People lean on our robot's arm, so its lowest link wears foam. This part backs the foam on one half of the link, the -x side.

Datum: the shoulder's axis along x, with z down the link. The foam's outside is about 84 mm in radius at the neck, z 120, where the link ends. The foam is 8 mm thick and bonded on. It must not creep round the link.

The next link turns about the shoulder axis with a 76 mm radius. A foam roof guards that gap: its face is 79 mm from the axis at y 0, falls away at 19° to both sides, and is 4 mm thick. At this part's height the link's metal reaches 47 mm from the neck's axis on the -x side. The other half shell meets this one at x 0, with screw bosses at y ±62, z 112, for 2.9 x 13 tapping screws with 5.5 mm heads. 50 a year.

What remains between roof and neck is a low half collar, about 37 mm high in the middle and lower toward the sides. With 50 a year and this odd edge, I sinter it in PA12 without a tool.

The wall is 2 mm, set 8 mm under the foam's surface, which leaves ample room round the metal. In section it follows a polygon of 24 flats, not a circle. The corners stand only 0.7 mm above the flats, too little to hold soft foam, so it is the bond over the whole face that must keep it from creeping round. The edge toward the shoulder is cut parallel to the roof, 4 mm behind its face.

Two 9 mm bosses run in to the seam at y ±62. Each has a 3.4 mm hole and a deep 6.2 mm recess that leaves a 4 mm floor under the screw head. Elsewhere the edge stays 0.5 mm short of the middle plane, so the halves meet only at the bosses.

The part in FreeCAD (millimetres):

```python
"""Turret short carrier."""

import math
import FreeCAD as App
import Part
from FreeCAD import Vector

SHOULDER = 122
CLEAR = {3: 3.4, 4: 4.5, 5: 5.5, 6: 6.6, 8: 9}
COUNTERBORE = {3: 6, 4: 8, 5: 10, 6: 11}
FOAM, CARRIER, ROOF_T = 8, 2, 4
FLATS = 24
BOSS_D = 10
SEAM_FLOOR = 4
ROWS = ((0, 76, 92, 5), (60, 72, 86, 3.6), (SHOULDER - 2, 84, 84, 2))  # z, half depth, half width, fullness
APEX, SLOPE = 79, 19  # the short half's roof: its distance from the axis at y 0, and its slope in degrees
SEAM_SCREW = (62, 112)  # y, z
FAR = 130  # beyond every limb's side


def eased(rows, z):
    """The row at z, on curves that never overshoot and run out level at both ends."""
    rates = [[(v - u) / (b[0] - a[0]) for u, v in zip(a, b)] for a, b in zip(rows, rows[1:])]
    level = [1] + [0] * (len(rows[0]) - 1)
    slopes = [level, *([2 * p * q / (p + q) if p * q > 0 else 0 for p, q in zip(a, b)] for a, b in zip(rates, rates[1:])), level]
    k = max(i for i in range(len(rates)) if rows[i][0] <= z or i == 0)
    step = rows[k + 1][0] - rows[k][0]
    return blend(rows[k], rows[k + 1], slopes[k], slopes[k + 1], min((z - rows[k][0]) / step, 1), step)[1:]


def blend(first, second, rate_a, rate_b, t, step):
    return [(1 + 2 * t) * (1 - t) ** 2 * a + t * (1 - t) ** 2 * step * p + t * t * (3 - 2 * t) * b + t * t * (t - 1) * step * q
            for a, b, p, q in zip(first, second, rate_a, rate_b)]


def limb_sizes(rows, sink, step):
    length = rows[-1][0] + 6 + sink / 2
    count = round(length / step)
    sizes = []
    for k in range(count + 1):
        z = length * k / count
        deep, wide, n = eased(rows, z)
        sizes.append((z, deep - sink, wide - sink, n))
    return sizes


def polygon_round(z, deep, wide, n):
    """The corners of flats that touch a superellipse at even angles, from +x by +y."""
    half, power = math.pi / FLATS, n / (n - 1)

    def reach(turn):
        return (abs(wide * math.cos(turn)) ** power + abs(deep * math.sin(turn)) ** power) ** (1 / power)

    corners = []
    for k in range(FLATS):
        before, after = reach(2 * k * half), reach((2 * k + 2) * half)
        corner = Vector((before + after) / 2 / math.cos(half), (after - before) / 2 / math.sin(half), z)
        corners.append(App.Rotation(Vector(0, 0, 1), 360 * (k + 0.5) / FLATS).multVec(corner))
    return corners


def flats_between(rows):
    """A flat face between each two neighbours in two rows of corners."""
    return [flat([a[k], a[k + 1], b[k + 1], b[k]]) for a, b in zip(rows, rows[1:]) for k in range(len(a) - 1)]


def flat(corners):
    return Part.Face(Part.makePolygon(corners + corners[:1]))


def limb_core(rows, sink):
    """What lies so deep under a limb's skin, from z = 0 up."""
    rings = [polygon_round(*size) for size in limb_sizes(rows, sink, 24)]
    faces = flats_between([ring + ring[:1] for ring in rings]) + [flat(rings[0]), flat(rings[-1])]
    return Part.Solid(Part.Shell(faces))


def over_roof(lift=0):
    """What lies beyond the short half's roof."""
    slope = math.radians(SLOPE)
    low, rise = APEX + lift / math.cos(slope), FAR * math.tan(slope)
    profile = [(-FAR, low + rise), (0, low), (FAR, low + rise), (FAR, 3 * FAR), (-FAR, 3 * FAR)]
    return flat([Vector(-FAR - 5, y, z) for y, z in profile]).extrude(Vector(2 * FAR + 5, 0, 0))


def seam_rods(d, start, end):
    """A cylinder along -x at each seam screw."""
    y, z = SEAM_SCREW
    return [Part.makeCylinder(d / 2, end - start, Vector(-start, side * y, z), Vector(-1, 0, 0)) for side in (1, -1)]


# The short half, up to the neck's end
bounds = Part.makeBox(FAR - 0.5, 2 * FAR, ROWS[-1][0] + FAR, Vector(-FAR, -FAR, -FAR))
bounds = bounds.fuse(seam_rods(BOSS_D - 2, 0, 1))

shell = limb_core(ROWS, FOAM).common(bounds)
shell = shell.common(over_roof(ROOF_T))
shell = shell.cut(limb_core(ROWS, FOAM + CARRIER).cut(seam_rods(BOSS_D - 1, 0, FAR)))
shell = shell.cut(seam_rods(CLEAR[3], -1, 5))
shell = shell.cut(seam_rods(COUNTERBORE[3] + 0.2, SEAM_FLOOR, FAR))

result = shell.removeSplitter()
Part.show(result)
```
